We need the lower nose of a small quadcopter. It closes the body under the camera and carries the front of the upper cover. Take the middle of the motor pattern, on the frame's underside, as datum; y aft, z up.

- The frame is 3 thick. Its front edge is at y -29.6. At (±10.75, -27) it has counterbores 3.4 across and 1.5 deep in its top, with M2 clearance holes through.
- The upper cover meets this part at z 9. There its outline is 20.8 wide at y -39 and 21.2 at y -27, with the nose at y -42.3. At the same two points it has 60 degree cones, 3.1 across and 0.6 high, pulled down by 2 mm screws from below.
- The camera and its 14.9 wide hood tilt above, down to z 7.2. The wide-angle view ahead must stay open.

It takes knocks on landing. Some air should get in. 12,000 a year.

The two screws that hold the upper cover can hold this part too, so it needs none of its own. Each rear corner is a hollow post from z 3 to z 9. A 3.3 mm spigot, 1.4 long, locates it in the frame, and a 60 degree countersink on top receives the cover's cone. The screw then clamps all three.

It is moulded in PA6, which is tough enough for a nose that gets knocked, with 1 mm walls. The outside continues the cover's facets, and its half of the mould draws off downward, so the posts narrow slightly toward the frame.

The floor drops to z 0.5 ahead of the frame, and a step clears the frame's front edge. In front of the lens the wall is cut down to z 5.2 over a width of 15.5, which keeps the view open. Three slots, 4.5 x 1.2, let air in through the floor, each in a shallow flute.

The model, in FreeCAD:

```python
"""Chin."""

import math
import FreeCAD as App
import Part
from FreeCAD import Vector

MOTOR_X = 48.75
STACK_Y = -3  # middle of the upper cover's four screw posts
POST_X, POST_Y, POST_D = 10.75, 24, 4
SPLIT_Z = 9  # the canopy's foot
DRAFT = 1
LEAD_IN = 0.3
M2_CLEAR = 2.2
SPIGOT_SEAT, SPIGOT_L, SPIGOT_PLAY = 3.4, 1.4, 0.1  # the posts stand in counterbores of the frame
CONE_SEAT = 3.2
CONE_ANGLE = 60
FRAME_T = 3
CANOPY_EDGE = 0.6
NOSE_GAP = [(0, -46), (7.8, -46), (7.8, -32.3), (2.9, -27), (0, -27)]
CHIN_WALL = 1
CHIN = [(-42.6, 12), (-42.2, 4.4), (-31, 0.5), (-22, 0.5), (-21.8, 12)]
CHIN_FACETS = [
    [(10.4, -39, 9), (10.6, -27, 9), (10.25, -39, 3)],
    [(9.1, -42.4, 9), (10.4, -39.5, 9), (8.95, -42.2, 4.4)],
    [(10.3, -39.5, 6.3), (10.4, -30, 2.4), (7.8, -42.2, 4.4)]]
CHIN_LIP = 5.2
CHIN_STEP = [(-29.9, 0), (-29.7, FRAME_T), (0, FRAME_T), (0, 0)]  # y, z: clear of the frame's front edge
CHIN_SLOT, CHIN_SLOT_Y, CHIN_SLOT_PITCH, CHIN_FLUTE, CHIN_FLUTE_DEPTH = (4.5, 1.2), -36, 4.2, (9, 2.6), 0.3
POSTS = [(side * POST_X, STACK_Y + end * POST_Y) for end in (-1, 1) for side in (1, -1)]


def outline(points):
    """A closed polygon through 3D points."""
    return Part.makePolygon([*points, points[0]])


def across(profile):
    """A (y, z) profile extruded over the whole width."""
    face = Part.Face(outline([Vector(-MOTOR_X, y, z) for y, z in profile]))
    return face.extrude(Vector(2 * MOTOR_X, 0, 0))


def beyond(point, normal):
    """A large block on the far side of a plane."""
    size = 2 * MOTOR_X
    block = Part.makeBox(2 * size, 2 * size, size, Vector(-size, -size, 0))
    return block.transformed(App.Placement(point, App.Rotation(Vector(0, 0, 1), normal)).toMatrix())


def faceted(profile, facets, inset=0, edge=0):
    """A convex body, symmetric in x. With inset: the room inside a wall of that thickness."""
    body = across(profile)
    if inset:
        # the profile runs counterclockwise in y, z
        for (y1, z1), (y2, z2) in zip(profile, [*profile[1:], profile[0]]):
            normal = Vector(0, z2 - z1, y1 - y2).normalize()
            body = body.cut(beyond(Vector(0, y1, z1) - normal * inset, normal))
    for corners in facets:
        for side in (1, -1):
            a, b, c = (Vector(side * x, y, z) for x, y, z in corners)
            normal = (b - a).cross(c - a).normalize()
            normal = normal * math.copysign(1, normal.x * side)
            body = body.cut(beyond(a - normal * inset, normal))
    if edge:
        body = body.makeFillet(edge, body.Edges)
    return body


def turned(profile):
    """A body of revolution about z from (radius, z) corners."""
    face = Part.Face(outline([Vector(r, 0, z) for r, z in profile]))
    return face.revolve(Vector(0, 0, 0), Vector(0, 0, 1), 360)


def spacer_posts(places, taper):
    """The posts between the frame and the canopy, each on its spigot; taper > 0 narrows them upward."""
    shrink = abs(math.tan(math.radians(taper))) * (SPLIT_Z - FRAME_T)
    foot, head = (POST_D / 2 + shrink, POST_D / 2) if taper > 0 else (POST_D / 2 - shrink, POST_D / 2)
    spigot = (SPIGOT_SEAT - SPIGOT_PLAY) / 2
    pin = turned([(0, 0), (spigot, 0), (spigot - 0.02, LEAD_IN - SPIGOT_L), (spigot - LEAD_IN / 2, -SPIGOT_L), (0, -SPIGOT_L)])
    posts = []
    for x, y in places:
        base = Vector(x, y, FRAME_T)
        posts.append(Part.makeCone(foot, head, SPLIT_Z - FRAME_T, base).fuse(pin.translated(base)))
    return posts


def chin_skin(inset=0):
    skin = faceted(CHIN, CHIN_FACETS, inset, 0 if inset else CANOPY_EDGE)
    skin = skin.cut(beyond(Vector(0, 0, SPLIT_Z), Vector(0, 0, 1)))
    return skin.cut(beyond(Vector(0, POSTS[0][1], 0), Vector(0, 1, 0)))


def flute(x):
    length, width = CHIN_FLUTE
    block = Part.makeBox(width, length, CHIN_LIP, Vector(x - width / 2, CHIN_SLOT_Y - length / 2, 0))
    upright = [e for e in block.Edges if e.BoundBox.ZLength > CHIN_LIP / 2]
    return block.makeFillet(0.6, upright)


def slot(x):
    length, width = CHIN_SLOT
    r = width / 2
    y1, y2 = CHIN_SLOT_Y - length / 2 + r, CHIN_SLOT_Y + length / 2 - r
    wire = Part.Wire([
        Part.LineSegment(Vector(x + r, y1, 0), Vector(x + r, y2, 0)).toShape(),
        Part.Arc(Vector(x + r, y2, 0), Vector(x, y2 + r, 0), Vector(x - r, y2, 0)).toShape(),
        Part.LineSegment(Vector(x - r, y2, 0), Vector(x - r, y1, 0)).toShape(),
        Part.Arc(Vector(x - r, y1, 0), Vector(x, y1 - r, 0), Vector(x + r, y1, 0)).toShape()])
    return Part.Face(wire).extrude(Vector(0, 0, SPLIT_Z))


def opening(z, grow):
    x, y = NOSE_GAP[1][0] - 0.05 + grow, 2 * CHIN_WALL + grow
    middle = CHIN[0][0]
    return outline([Vector(-x, middle - y, z), Vector(x, middle - y, z), Vector(x, middle + y, z), Vector(-x, middle + y, z)])


slot_places = (-CHIN_SLOT_PITCH, 0, CHIN_SLOT_PITCH)
flute_core = chin_skin(CHIN_FLUTE_DEPTH)

chin = chin_skin()
chin = chin.cut(faceted(CHIN, CHIN_FACETS, CHIN_WALL))
for x in slot_places:
    chin = chin.cut(flute(x).cut(flute_core))
chin = chin.cut(across(CHIN_STEP))

# open in front of the lens
grow = SPLIT_Z * math.tan(math.radians(DRAFT / 2))
chin = chin.cut(Part.makeLoft([opening(CHIN_LIP, 0), opening(CHIN_LIP + SPLIT_Z, grow)], True, True))

for x in slot_places:
    chin = chin.cut(slot(x))

for post in spacer_posts(POSTS[:2], -DRAFT):
    chin = chin.fuse(post)
chin = chin.removeSplitter()

cone_height = CONE_SEAT / 2 / math.tan(math.radians(CONE_ANGLE / 2))
for x, y in POSTS[:2]:
    chin = chin.cut(Part.makeCylinder(M2_CLEAR / 2, SPLIT_Z + 1, Vector(x, y, 0)))
    chin = chin.cut(Part.makeCone(CONE_SEAT / 2, 0, cone_height, Vector(x, y, SPLIT_Z), Vector(0, 0, -1)))

result = chin.removeSplitter()
Part.show(result)
```
